Two of these plates, 15 mm apart, make up the follower jaw of a robot gripper; 600 a year. From the pivot, a 5.95 mm sleeve, x runs to the tip and y away from the gripper's centre line. The opposite jaw turns about a point at (0, -37.5), and drives this one, turn for turn, through 25 teeth to the circle, module 1.5, 20 degrees. The jaw opens by 45 degrees. At (84, -3.75) an M3 screw carries a gripping pad whose 27.5 mm long face lies 15 mm inward of the screw. The pad turns on that screw to stay parallel to the centre line as the jaw opens. It presses with 6 N, shared by the pair. All outer faces are painted, about 0.06 mm thick.

Equal turn needs an equal gear, so the root is a sector of the same 25-tooth circle. Thirteen teeth are cut, from three ahead of the line of the pivots round the back. Each is thinned by 0.3 mm, because paint thickens both flanks of both jaws.

A straight finger would fail. With the jaw open by 45 degrees, the rear end of the pad's face swings to 20 mm behind its screw, right on the line back to the pivot. The finger therefore bows outward, with its inner edge about 16 mm off that line, and comes down to the screw from outside.

The plate is laser-cut from 2 mm 5052 aluminium, teeth included; only the 6 mm pivot is reamed. The finger is about 11 mm wide, and the pad's force stresses it by a few MPa. Three 3.4 mm holes along it take spacers to the twin plate, so that the two bend as one.

CAD program (CadQuery, mm):

```python
"""Idle jaw plate, the follower. Its pivot lies at (82.5, 18.75); y = 0 is the gripper's centre line."""

import math
import cadquery as cq

SHEET = 2  # the plate's thickness
M3_CLOSE = 3.2
M3_CLEAR = 3.4
COATED_BACKLASH = 0.3  # off each tooth; powder adds 0.06 to each flank of the jaws
GRIP_MODULE = 1.5
JAW_TEETH = 25
PIVOT_X, PIVOT_Y = 82.5, GRIP_MODULE * JAW_TEETH / 2
SLEEVE_D = 6
STANDOFFS = [(97.5, 31), (128, 38.5), (158.5, 30)]
PAD_X = 166.5
PAD_Y = 15
JAW_FINGER = [(115.5, 33, 9), (148.5, 32), (160.5, 19.5), (160.5, 9.5, 3), (172.5, 9.5, 3), (172.5, 23), (153.5, 43.3)]
IDLE_JAW = [(93, 9), (98.5, 8), (99.5, 6), (100.5, 6.5), *JAW_FINGER, (97, 44.7), (73.5, 35.5), (73.5, 28)]
SECTOR_TEETH = 13


def polar(r, angle):
    return r * math.cos(math.radians(angle)), r * math.sin(math.radians(angle))


def outline(*corners):
    """A polygon; a third number rounds that corner."""
    shape = cq.Workplane("XY").polyline([c[:2] for c in corners]).close().extrude(SHEET)
    for x, y, r in (c for c in corners if len(c) == 3):
        shape = shape.edges(cq.selectors.NearestToPointSelector((x, y, SHEET / 2))).fillet(r)
    return shape


def gear(module, count, first, teeth, backlash):
    """Root circle and 20 degree involute teeth, from the angle first onward."""
    pitch = module * count / 2
    base, root, tip = pitch * math.cos(math.radians(20)), pitch - 1.25 * module, pitch + module
    thick = module * math.pi / 2 - backlash

    def involute(r):
        return math.sqrt((r / base) ** 2 - 1) - math.acos(base / r)

    def flank(r):
        return math.degrees(thick / (2 * pitch) + involute(pitch) - involute(r))

    tooth = (
        cq.Workplane("XY")
        .moveTo(*polar(root - module, -flank(base)))
        .lineTo(*polar(base, -flank(base)))
        .threePointArc(polar(pitch, -flank(pitch)), polar(tip, -flank(tip)))
        .threePointArc((tip, 0), polar(tip, flank(tip)))
        .threePointArc(polar(pitch, flank(pitch)), polar(base, flank(base)))
        .lineTo(*polar(root - module, flank(base)))
        .close()
        .extrude(SHEET)
    )
    shape = cq.Workplane("XY").circle(root).extrude(SHEET)
    for k in range(teeth):
        shape = shape.union(tooth.rotate((0, 0, 0), (0, 0, 1), first + k * 360 / count))
    return shape


corners = IDLE_JAW
first_tooth = 3

pitch = 360 / JAW_TEETH
sector = gear(GRIP_MODULE, JAW_TEETH, -90 + (first_tooth - SECTOR_TEETH + 1) * pitch, SECTOR_TEETH, COATED_BACKLASH)
plate = (
    outline(*corners)
    .union(sector.translate((PIVOT_X, PIVOT_Y, 0)))
    .faces(">Z")
    .workplane(origin=(0, 0, 0))
    .pushPoints([(PIVOT_X, PIVOT_Y)])
    .hole(SLEEVE_D)
    .pushPoints(STANDOFFS)
    .hole(M3_CLEAR)
    .pushPoints([(PAD_X, PAD_Y)])
    .hole(M3_CLOSE)
)

result = plate
```
